Two vertical cutting heads hang on this part, which runs along the beam of a stone router. Datum: middle of the lower edge; x across, y up; beam behind, heads in front.
- Behind: four guide blocks at x ±250, y 50 and 270, each with M6 threads on 35 x 35.
- In front: two head bases, 220 wide, centred at x ±210. M8 screws at 99 either side of each centre, y 25, 195 and 332, enter 15 deep. An 8 mm pin at y 150 locates each base and stands out 10.
- On top, at y 345: a shelf, M8 at x ±40, ±160 and ±260.
- At the ends, x ±320: bellows frames, M5 at y 90 and 230. Rubber buffers strike at y 160.
- Load: heads of about 220 kg together, and 500 N at each tool, 549 below the lower edge.
- One 1,100 N drive moves it all, so mass counts. 60 a year, in wet grit.

With 1,100 N to move everything, I want the plate light. At 640 x 345 x 20 it weighs 11.9 kg in aluminium and would weigh 35 in steel. Each head sits only 40 mm sideways from its guide blocks, so the plate has little to bridge.

Ground 6061 plate comes flat enough for the guide blocks, and routing the outline and holes needs no pattern or mould. The heads cover all the block screws, so those are counterbored 7 deep and their heads lie below the face. That leaves 13 under each head.

The M8 threads for the bases go right through and take the full 15 of screw. The pin holes stay blind and are reamed to 7.98 for a press fit. One pin per base fixes its height and place while still letting it be turned square to the table. At 20 thick, an M8 thread in the top edge keeps 6 mm of metal on either side.

The part in FreeCAD (millimetres):

```python
"""Saddle, lying on its back: x and y as in the brief, z from the beam's side (0) to the heads' side (20). So UP here faces the heads, and BACK the shelf."""

import FreeCAD as App
import Part
from FreeCAD import Vector

UP = Vector(0, 0, 1)
BACK = Vector(0, 1, 0)
SIDES = (-1, 1)
PITCH = {3: 0.5, 4: 0.7, 5: 0.8, 6: 1, 8: 1.25, 10: 1.5, 12: 1.75, 20: 2.5}
CORE = {3: 2.5, 4: 3.3, 5: 4.2, 6: 5, 8: 6.8, 10: 8.5, 20: 17.5}
CLEAR = {3: 3.4, 4: 4.5, 5: 5.5, 6: 6.6, 8: 9, 10: 11, 12: 13}
SINK = {6: (11, 7), 8: (14, 9), 10: (18, 11)}
DOWEL_L = 24
DOWEL_PILOT = 7.8
DOWEL_TIGHT = 7.98
DOWEL_PROUD = 10
LEAD_IN = 0.5
HEAD_PITCH = 420
BLOCKS = {25: (40, 5.5, 48, 48, 84, 58, 35, 35, 8), 20: (30, 4.6, 63, 42, 77.5, 50.5, 40, 53, 10)}
X_RAIL_Z = (990, 1210)
X_BLOCK_PITCH = 500
SADDLE_T, SADDLE_Z = 20, (940, 1285)
SHELF_SCREWS = (-260, -160, -40, 40, 160, 260)
X_FRAME_SCREWS = (1030, 1170)
Z_BASE_W = 220
SADDLE_W = HEAD_PITCH + Z_BASE_W
Z_BASE_SCREW_X = 99
Z_BASE_SCREWS = (965, 1135, 1272)
Z_BASE_DOWEL_Z = 1090


def grid(along, across, x=0, y=0):
    return [(x + u * along / 2, y + v * across / 2) for u in SIDES for v in SIDES]


def level(points, z):
    return [Vector(x, y, z) for x, y in points]


def drilled(shape, points, out, d, depth):
    return shape.cut([Part.makeCylinder(d / 2, depth, p, out * -1) for p in points])


def tapped(shape, points, out, m, depth):
    """A blind thread, with the tap drill three pitches deeper."""
    shape = drilled(shape, points, out, m, depth)
    return drilled(shape, points, out, CORE[m], depth + 3 * PITCH[m])


def counterbored(shape, points, out, m, depth, sink=None):
    shape = drilled(shape, points, out, CLEAR[m], depth)
    return drilled(shape, points, out, SINK[m][0], sink or SINK[m][1])


def seat(shape, points, out, d, depth):
    """A bore that fits, with its lead-in."""
    shape = drilled(shape, points, out, d, depth)
    return shape.cut([Part.makeCone(d / 2 + LEAD_IN, d / 2, LEAD_IN, p, out * -1) for p in points])


def dowel_holes(shape, points, out, d, past=2):
    """Blind and reamed: DOWEL_TIGHT where the pin is pressed in; any other d is for its proud end. The drill goes `past` the reamer."""
    depth = DOWEL_L - DOWEL_PROUD if d == DOWEL_TIGHT else DOWEL_PROUD + 1
    shape = seat(shape, points, out, d, depth)
    return drilled(shape, points, out, DOWEL_PILOT, depth + past)


def span(size, middle=0):
    return middle - size / 2, middle + size / 2


low, high = SADDLE_Z
saddle = Part.makeBox(SADDLE_W, high - low, SADDLE_T, Vector(-SADDLE_W / 2, 0, 0))
saddle = counterbored(saddle, [p for x in span(X_BLOCK_PITCH) for z in X_RAIL_Z for p in level(grid(*BLOCKS[25][6:8], x, z - low), SADDLE_T)], UP, 6, SADDLE_T)
saddle = drilled(saddle, [Vector(x + s * Z_BASE_SCREW_X, z - low, SADDLE_T) for x in span(HEAD_PITCH) for s in SIDES for z in Z_BASE_SCREWS], UP, 8, SADDLE_T)
saddle = dowel_holes(saddle, [Vector(x, Z_BASE_DOWEL_Z - low, SADDLE_T) for x in span(HEAD_PITCH)], UP, DOWEL_TIGHT)
saddle = tapped(saddle, [Vector(x, high - low, SADDLE_T / 2) for x in SHELF_SCREWS], BACK, 8, 22)
for s in SIDES:
    saddle = tapped(saddle, [Vector(s * SADDLE_W / 2, z - low, SADDLE_T / 2) for z in X_FRAME_SCREWS], Vector(s, 0, 0), 5, 12)

result = saddle.removeSplitter()
Part.show(result)
```
